- Function: carries the goalkeeper of a miniature table-football game. Fingers slide it and spin it.
- Datum: the middle between handle and knob, centred in the cabinet.
- Bearings: one 3 mm hole in each side wall; the walls' outer faces are at ±56.6 mm.
- Keeper: fixed at the middle; his eye is closed onto the rod.
- Ends: a handle 7.5 mm long with a bore 5.5 mm deep, and a knob with a bore 4 mm deep. Both are pressed on and bored to suit the rod. Their inner ends hit the walls' outer faces and stop the slide.
- Travel: at least 36 mm in all. The handle's tip may come no further than 115 mm from the cabinet's middle.
- Worst load: 10 N down on the handle's tip, pulled fully out, without lasting bend.
- Bare metal look, touched by hands. 200,000 a year.

Bending settles the diameter. With 153 mm between handle and knob, the rod slides 153 − 113.2 = 39.8 mm. Pulled right out, the handle's tip is then 47.3 mm from the wall and 103.9 mm from the cabinet's middle.

At 2.2 mm diameter, 10 N gives 473 N mm / 1.045 mm³ = 452 MPa. Cold-drawn C45 wire yields at about 565 MPa, so it springs back. A 2.0 mm wire would see 602 MPa and stay bent. In a 3 mm hole, 2.2 mm also leaves 0.8 mm of play, so the rod runs freely.

The length is the 153 mm plus the two bores, 5.5 and 4 mm: 162.5 mm. The wire is straightened and cut to that length, and nickel plating keeps it bright under damp fingers. Each end has a 0.3 mm chamfer that leads it into the tight plastic bores without shaving them.

The model, in CadQuery:

```python
"""Keeper rod."""

import cadquery as cq

ROD_D = 2.2
ROD_CHAMFER = 0.3
ROD_FREE = 153  # between the knobs
HANDLE_SEAT, KNOB_SEAT = 5.5, 4  # depth of the bores
ROD_L = ROD_FREE + HANDLE_SEAT + KNOB_SEAT

# Cold-drawn wire; the handle's end is on z = 0, the keeper's middle on z = 82
# Not drawn: diamond knurls under the handle, the knob and the keeper, 2.3 over the crests
rod = (
    cq.Workplane("XY")
    .circle(ROD_D / 2)
    .extrude(ROD_L)
    .faces("<Z or >Z")
    .edges()
    .chamfer(ROD_CHAMFER)
)

result = rod
```
